This cover closes the right underside of a delivery robot's cabin against spray, 40 a year. Datum: x from the robot's centreline, y forward from midway between the axles, z from the underside of the flat belly tray. The tray has M5 threads at (140, -352), (150, -92) and (150, 290). Middle covers end at x = 89. The side covers above start at z = 119, where the cabin is 303 mm from centre to side and its tail is at y = -515. The front panel starts at y = 366. Rubber mounts, 40 mm across, stand down from the tray at (112, -300) and (112, 200) to the chassis, 20 mm below. A scanner's housing, 106 mm across, stands on the chassis at (236, 418), and its arm runs back under the cover's front corner: the arm's top falls from z = 24 at the housing's centre to z = -5 at (185, 337). The cover has to come off sideways for access to the electronics, with the cabin left on its mounts. It carries only its own weight and thrown grit.

A large, shallow shell with no load suits vacuum forming: one simple mould, and ASA that stands weather without paint. The wall is 3 mm.

The floor lies flat against the belly tray, then curves up into the side and round the rear corner. Its section only widens toward the rim, so it leaves the mould straight. The upper edge stops just below the side covers, and 1 mm seams remain toward the middle covers and the front panel.

Three 5.5 mm holes take M5 screws from below. The rubber mounts are the awkward part, because closed holes round them would trap the cover until the cabin was lifted. I cut 62 mm circles centred 9 mm inboard of each mount, so that they break through the inner edge at x = 90. The mouths are about 56 mm wide and pass the 40 mm mounts, and the cover slides out sideways, though not in one straight line: its front corner would run into the scanner's arm. It goes 30 mm straight out, then 38 mm to the rear over the next 55 mm, and from there straight out behind the arm.

The model, in build123d:

```python
"""Right tub. Here z is counted from the ground: the tray's underside, z = 0 in the brief, lies at 311."""

import math
from functools import cache
from build123d import *

WALL = 3
SEAM = 1
MID, HALF, LONG, TAPER = -25, 303, 490, 1.4
Z_BELLY = 308
Z_WAIST = 430
Z_EAVE = 968
Z_CROWN = 1098
LEAN = (Z_EAVE - Z_WAIST) * math.tan(math.radians(TAPER))
REAR_PLAN = [(1, 0), (1, 0.25), (1, 0.52), (0.997, 0.76), (0.95, 0.92), (0.72, 0.982), (0.28, 1)]  # shares of HALF and LONG
FRONT_PLAN = [(1, 0), (1, 0.25), (1, 0.52), (0.997, 0.73), (0.9, 0.87), (0.58, 0.97), (0.2, 1)]
BELLY = [(112, Z_BELLY), (42, 312), (0, 362), (0, Z_WAIST)]  # inset, height
SIDE = [(0, Z_WAIST), (LEAN, Z_EAVE)]
DOME = [(LEAN, Z_EAVE), (LEAN + 2, 1062), (45, 1092), (240, Z_CROWN)]
FACE_Y = 366
TUB_X = 90
ISOLATOR_X = 112
ISOLATOR_Y = (-300, 200)
ISOLATOR_D = 40
TUB_SCREWS = [(140, -352), (150, -92), (150, 290)]
CLEAR = {3: 3.4, 4: 4.5, 5: 5.5, 6: 6.6, 8: 9}  # ISO 273 medium


def box(x0, x1, y0, y1, z0, z1):
    return Solid.make_box(x1 - x0, y1 - y0, z1 - z0, Plane((x0, y0, z0)))


def rod(d, start, way, length):
    return Solid.make_cylinder(d / 2, length, Plane(start, z_dir=way))


def drill(spots, d, z=-500, depth=2000):
    """Holes along z in the piece that is being built."""
    add([rod(d, (x, y, z), (0, 0, 1), depth) for x, y in spots], mode=Mode.SUBTRACT)


def plan(inset, z, depth=0):
    """The cabin's outline at one height, depth inside its skin."""
    ends = []
    for way, shape in ((-1, REAR_PLAN), (1, FRONT_PLAN)):
        half = [Vector(u * (HALF - inset), MID + way * v * (LONG - inset), z) for u, v in shape]
        poles = half + [Vector(-p.X, p.Y, z) for p in half[::-1]]
        out = [(b - a).normalized().cross(Vector(0, 0, way)) for a, b in zip(poles, poles[1:])]
        poles = [p - (a + b) * (depth / (1 + a.dot(b))) for p, a, b in zip(poles, out[:1] + out, out + out[-1:])]
        ends.append(Edge.make_bspline(poles, [0] * 3 + list(range(len(poles) - 2)) + [len(poles) - 3] * 3, 3))
    return ends


def rows(profile, depth, count):
    curve = Edge.make_bezier(*profile)
    spots = [(curve @ (k / (count - 1)), curve % (k / (count - 1))) for k in range(count)]
    return [(p.X, p.Y - depth * t.X, depth * t.Y) for p, t in spots]


@cache
def cabin(depth=0):
    """The whole cabin as one body, depth inside its skin: belly, sides and dome."""
    belly, side, dome = rows(BELLY, depth, 10), rows(SIDE, depth, 2), rows(DOME, depth, 20)
    belly[-1] = side[0] = (0, Z_WAIST, depth)
    dome[0] = side[1] = (LEAN, Z_EAVE, depth)
    zones = [Solid.make_loft([Wire(plan(*row)) for row in zone]) for zone in (belly, side, dome)]
    inner = lambda f: f.geom_type == GeomType.PLANE and Z_BELLY + 50 < f.center().Z < Z_CROWN - 50
    return Solid(Shell([f for zone in zones for f in zone.faces() if not inner(f)])).fix()


def skin(region, outer=0, inner=WALL):
    """The layer of the cabin between two depths, inside a region."""
    with BuildPart() as p:
        add(region)
        add(cabin(outer), mode=Mode.INTERSECT)
        add(cabin(inner), mode=Mode.SUBTRACT)
    return p.part


TUB_HOLES = [((x, y), CLEAR[5]) for x, y in TUB_SCREWS] + [((ISOLATOR_X - 9, y), ISOLATOR_D + 22) for y in ISOLATOR_Y]  # open inward, so that a tub slides off


@cache
def make_right_tub():
    with BuildPart() as p:
        add(skin(box(TUB_X, 400, -600, FACE_Y - SEAM, 300, Z_WAIST - SEAM / 2)))
        for at, d in TUB_HOLES:
            drill([at], d)
    return p.part


result = make_right_tub()
```
